Three equal drawers sit inside a frame; this is the visible front of one. Datum: the middle of the opening's lower edge.

- Room: 910 mm wide. The next front starts 223 mm up. Gaps must be even and under 5 mm.
- Two 16 mm drawer sides butt against the rear face, centred at ±434 mm, with cams for bolts 66 and 130 mm up and a dowel at 98 mm.
- Slides fill the 13 mm outside each drawer side and should be hidden.
- The drawer's floor is 6 mm thick, centred 38 mm up, and reaches 5.5 mm into the front across 863 mm.
- The handle has M4 threads 288 mm apart that start 11 mm inside its feet. Its screws are M4 x 35, put in from the rear.
- A 27 kg child may hang on it: 267 N.

The yearly number is 6,000.

A gap of 3 mm all round gives a front of 904 x 217 mm. It reaches 10 mm past the drawer sides and so covers most of each slide.

It is 16 mm MDF, routed, bored and lacquered. At that thickness an M4 x 35 screw reaches 19 mm into the handle, which puts 8 mm, two diameters, in the thread. The 4.5 mm handle holes are at mid-height.

The floor's groove is 6.8 mm wide and 6 mm deep. It stops over 16 mm short of each end, so no slot shows in the gap when the drawer is shut.

Each drawer side is held by two cam bolts in 5 mm holes, 12 mm deep, with a dowel between them to carry the load down. At 267 N that is 134 N a side. The edges of both faces are rounded to 1 mm, because hands meet them front and back.

The part in CadQuery (millimetres):

```python
"""Drawer front. The origin is the middle of its rear face, 111.5 mm above the opening's lower edge."""

import cadquery as cq

WIDTH = 1090
HEIGHT = 930
BOARD = 16
FRAME_W = 90  # stiles and rails
RAIL_Z = 87  # underside of the lower rail
EDGE_R = 1  # on the faces that a hand meets
GROOVE_DEPTH = 6
GROOVE_PLAY = 0.8
DRAWERS, GAP = 3, 3
BOX_H = 150
BOX_LIFT = 20
FLOOR_T, FLOOR_LIFT = 6, 12
HANDLE_CENTRES = 288  # standard handle spacing, 9 x 32
M4_CLEAR = 4.5
BOLT_HOLE = 5
BOLT_DEPTH = 12
DOWEL_D = 8
DOWEL_IN_FACE = 10
FACE_ROOM = 1
GRID = 32
SLIDE_DEEP = 13
HANDS = (-1, 1)
OPEN_X, OPEN_Z, OPEN_TOP = WIDTH / 2 - FRAME_W, RAIL_Z + FRAME_W, HEIGHT - FRAME_W  # the drawer opening
PITCH = (OPEN_TOP - OPEN_Z - GAP) / DRAWERS
FRONT_H, FRONT_Z = PITCH - GAP, OPEN_Z + (PITCH + GAP) / 2
BOX_X, BOX_Z = OPEN_X - SLIDE_DEEP - BOARD, OPEN_Z + GAP + BOX_LIFT + BOX_H / 2  # inner face of a drawer side; its middle
FLOOR_Z = BOX_Z - BOX_H / 2 + FLOOR_LIFT + FLOOR_T / 2

# The board lies with its bored face up at z = 0 and its top edge towards -y
BOX_CAMS, BOX_DOWELS = (
    [(h * (BOX_X + BOARD / 2), FRONT_Z - BOX_Z - z) for h in HANDS for z in zs]
    for zs in ((-GRID, GRID), (0,))
)
HANDLE_SCREWS = [(h * HANDLE_CENTRES / 2, 0) for h in HANDS]
GROOVE_W = FLOOR_T + GROOVE_PLAY

front = (
    cq.Workplane("XY", origin=(0, 0, -BOARD))
    .box(2 * (OPEN_X - GAP), FRONT_H, BOARD, centered=(True, True, False))
    .edges("|X or |Y")
    .fillet(EDGE_R)
)

# A round-ended groove for the drawer floor
front = (
    front.faces(">Z")
    .workplane(origin=(0, 0, 0))
    .pushPoints([(0, FRONT_Z - FLOOR_Z)])
    .slot2D(2 * (BOX_X + GROOVE_DEPTH) + GROOVE_W, GROOVE_W)
    .cutBlind(-GROOVE_DEPTH)
)

front = (
    front.faces(">Z")
    .workplane(origin=(0, 0, 0))
    .pushPoints(BOX_CAMS)
    .hole(BOLT_HOLE, BOLT_DEPTH)
    .pushPoints(BOX_DOWELS)
    .hole(DOWEL_D, DOWEL_IN_FACE + FACE_ROOM)
    .pushPoints(HANDLE_SCREWS)
    .hole(M4_CLEAR)
)

result = front
```
